Left half of the housing at the tip of a drone's spray lance; it holds a servo and the tilting nozzle's pivot. Origin: lance tip, on its axis; x forward, y left, z up; mm.

- Lance: 20 outside, with a 4 mm hole on its left at x -10.
- Right half: meets at y 0. Its screws are 2.9 at x -15 and -5, and 2.2 at x 52, all at z ±14.
- Servo: 40.4 x 20 case, shaft pointing right at x 29, z 0. Its ears rest at y -2.5, with 2.9 screws at x 14.35 and 63.85, z ±5. The case reaches y 24.2.
- Pivot bolt: along y at x 24, z -40. Head 22 across up to y 25.5, then an 8 mm journal to y 29.5.
- Pressure line: enters the bolt's head at y 18 from behind, sloping down at 20 degrees, seal 13 across.
- Link from the servo's arm down to the nozzle: 8 x 2 bar at y -19.3 to -21.3, passing the floor between x 9 and 20. It is fitted before the right half, which goes on from the right.
- Whip antenna: base 13 across at x 11, z 21, leaning 10 degrees back.
- Loads: 50 N of recoil at the pivot, y 0; 30 N upward under the bolt's head on landing.
- Constant spray; 120 a year.

Servo seats, a bolt housing and a lance grip in one thin shell suit laser-sintered PA12, vapour-smoothed. The pivot's hole is reamed to 8.05 afterwards, since a printed bore is too rough for a journal.

The side wall is 1.8 mm and leaves 0.5 beside the servo. Bridges carry the servo's ears and reach past the joint to y -2.5, so the servo is fully mounted before the right half goes on.

The neck is 26 across on the 20 mm lance. Its joint face is cut back to y 0.5, so it grips before the halves meet. A 3.9 mm peg enters the lance's hole and stops turning and sliding.

Below, a cup 29 across surrounds the bolt's head with 3.2 mm of wall and a 4 mm end that holds the journal. Closed at the bottom, it is also the heel that takes the landing load. A web joins it to the shell, whose floor is thickened by 5 to 6 mm there, to at least 8.1 mm. A 13.6 mm opening admits the pressure line and its seal.

The part in CadQuery (millimetres):

```python
"""Head left. Origin on the lance's axis, 756 behind its tip: x here is the brief's x plus 756."""

import cadquery as cq

SIDES = (1, -1)  # left, right
PILOT, SMALL_PILOT = 2.3, 1.7  # for thread-forming screws 2.9 and 2.2
KIT_DIP = 10
LANCE_D = 20
LANCE_TIP = 756
HEAD_KEY_X, HEAD_KEY_D = 746, 4  # a peg of the head enters the lance
HEAD = [(756, 28, 28, 12), (764, 53, 38, 9), (786, 53, 38, 8), (822, 53, 36, 8), (825, 49, 32, 8)]  # x, width, height, corner radius
HEAD_ROOM = [(757.5, 24, 22, 9), (766.5, 49.4, 34, 9), (822.8, 49.4, 29, 4)]
NECK_X, NECK_SCREWS, HEAD_SCREWS = 736, [(x, s * 14) for x in (741, 751) for s in SIDES], [(808, s * 14) for s in SIDES]
SERVO_AT, SERVO_EARS = (785, -2.5, 0), [(x, s * 5) for x in (-34.85, 14.65) for s in SIDES]  # standard servo
PIVOT_AT = (780, 0, -40)
CRANK = 13
LINK_Y = -19.1
FEED_SLOPE = 20
BOLT_HEAD = 22
INLET_Y = 18
INLET_FLAT = 8
CHEEK_Y = (-16.1, 29.5)
CHEEK_R = 14.5
CUP_Y = 25.5
WHIP_AT = cq.Plane(cq.Location((767, 0, 21), (0, 1, 0), -KIT_DIP))


def block(x0, x1, y0, y1, z0, z1, at="XY"):
    return cq.Workplane(at).transformed(offset=(x0, y0, z0)).box(x1 - x0, y1 - y0, z1 - z0, centered=False)


def rod(d, a, b):
    way = cq.Vector(*b) - cq.Vector(*a)
    return cq.Workplane(cq.Plane(origin=a, normal=way)).circle(d / 2).extrude(way.Length)


def posts(d, points, z0, z1, at="XY"):
    return cq.Workplane(at).workplane(offset=z0).pushPoints(points).circle(d / 2).extrude(z1 - z0)


def disc(d, z0, z1, at="XY"):
    return posts(d, [(0, 0)], z0, z1, at)


def rounded(x, length, width, r):
    section = cq.Workplane("YZ", origin=(x, 0, 0)).rect(length, width).val()
    return section.fillet2D(r, section.Vertices())


def ruled_loft(sections):
    return cq.Workplane(obj=cq.Solid.makeLoft([rounded(*section) for section in sections], True))


def line_end():
    """The port face of the pressure line at the head, z out of the port."""
    px, _, pz = PIVOT_AT
    return cq.Plane(cq.Location((px, INLET_Y, pz), (0, 1, 0), FEED_SLOPE - 90) * cq.Location((0, 0, INLET_FLAT)))


def servo_on_kit():
    return cq.Plane(SERVO_AT, (-1, 0, 0), (0, -1, 0))


def head_shell():
    """Both halves of the head as one hollow body."""
    px, _, pz = PIVOT_AT
    shell = ruled_loft(HEAD)
    shell = shell.union(block(782, 786, -27.5, 27.5, -20, 20).edges("|X").fillet(8))  # band
    for z in (-6, 6):
        shell = shell.union(block(785, 819, -27.3, 27.3, z - 1.2, z + 1.2))  # side ribs
    shell = shell.union(rod(26, (NECK_X, 0, 0), (HEAD[0][0] + 1, 0, 0)))
    for x, z in NECK_SCREWS:
        shell = shell.union(rod(7.5, (x, -5, z), (x, 8, z)))
    shell = shell.union(disc(14, -8, 0, WHIP_AT))
    shell = shell.union(rod(2 * CHEEK_R, (px, CUP_Y, pz), (px, CHEEK_Y[1], pz)))  # the left cheek is a closed cup, and the heel that the head rests on
    for y0, y1, r in ((CHEEK_Y[0], -10.5, 8), (10.5, CUP_Y, CHEEK_R)):
        cheek = (
            cq.Workplane("XZ", origin=(px, y1, pz))
            .circle(r)
            .extrude(y1 - y0)
            .polyline([(-5, 0), (7, 0), (14, 26), (-0.5, 26)])
            .close()
            .extrude(y1 - y0)
        )
        shell = shell.union(cheek)
    shell = shell.union(rod(9.4, (px, -10.5, pz), (px, -10, pz)))
    shell = shell.cut(ruled_loft(HEAD_ROOM))
    for x0, x1 in ((10.8, 17.6), (-38.2, -31)):  # bridges under the servo's ears
        shell = shell.union(block(x0, x1, -17.2, 17.2, -9, SERVO_AT[1] - 0.2, servo_on_kit()))
        shell = shell.union(block(max(x0, -37.4), x1, -9, 9, -9, 0, servo_on_kit()))
    rib = (  # rib that takes the cheeks' load round the link's slot
        cq.Workplane("YZ", origin=(px - 0.5, 0, 0))
        .polyline([(-25.2, 11), (-25.2, -11), (-21.8, -17), (21.8, -17), (25.4, -10.6), (-21.8, -10.6), (-21.8, 17)])
        .close()
        .extrude(17)
    )
    shell = shell.union(rib)
    shell = shell.cut(posts(PILOT, SERVO_EARS, -9, 0, servo_on_kit()))
    for x, z in HEAD_SCREWS:
        shell = (
            shell.union(rod(7.2, (x, -22, z), (x, 8, z)))
            .cut(rod(4.8, (x, -30, z), (x, -2, z)))
            .cut(rod(2.5, (x, -2, z), (x, 0, z)))
            .cut(rod(SMALL_PILOT, (x, 0, z), (x, 6.5, z)))
        )
    for x, z in NECK_SCREWS:
        shell = (
            shell.cut(rod(5.8, (x, -14, z), (x, -3, z)))
            .cut(rod(3.2, (x, -3, z), (x, 0, z)))
            .cut(rod(PILOT, (x, 0, z), (x, 8, z)))
        )
    shell = shell.cut(rod(LANCE_D, (NECK_X, 0, 0), (LANCE_TIP, 0, 0)))
    shell = shell.cut(rod(LANCE_D - 2, (LANCE_TIP, 0, 0), (LANCE_TIP + 2, 0, 0)))
    shell = shell.cut(disc(6, -6, 0, WHIP_AT))
    shell = shell.cut(disc(10, -7, -4, WHIP_AT))
    shell = shell.union(rod(HEAD_KEY_D - 0.1, (HEAD_KEY_X, LANCE_D / 2 - 1, 0), (HEAD_KEY_X, LANCE_D / 2 + 1, 0)))
    shell = shell.cut(rod(8.05, (px, CHEEK_Y[0], pz), (px, CHEEK_Y[1], pz)))
    shell = shell.cut(rod(BOLT_HEAD + 0.6, (px, 0, pz), (px, CUP_Y, pz)))
    shell = shell.cut(disc(13.6, -1, 8, line_end()))
    shell = shell.cut(block(-6.8, 6.8, -8, 0, -1, 8, line_end()))
    return shell.cut(block(px - CRANK - 3, px - 2, LINK_Y - 3, LINK_Y + 0.6, -21, -8))  # the link's slot


half = head_shell().cut(block(NECK_X, LANCE_TIP, -0.5, 0.5, -20, 20))  # the neck grips the lance before its halves meet
other_side = (
    block(NECK_X - 1, 830, -40, 0.1, -60, 40)
    .cut(block(767.2, 822.6, -3, 1, -9.2, 9.2))  # the servo's seats belong to the left half,
    .cut(block(764.2 + 0.1, 777.8 - 0.1, LINK_Y, 1, -21, -14))  # and so does the floor beside the link
)

result = half.cut(other_side)
```
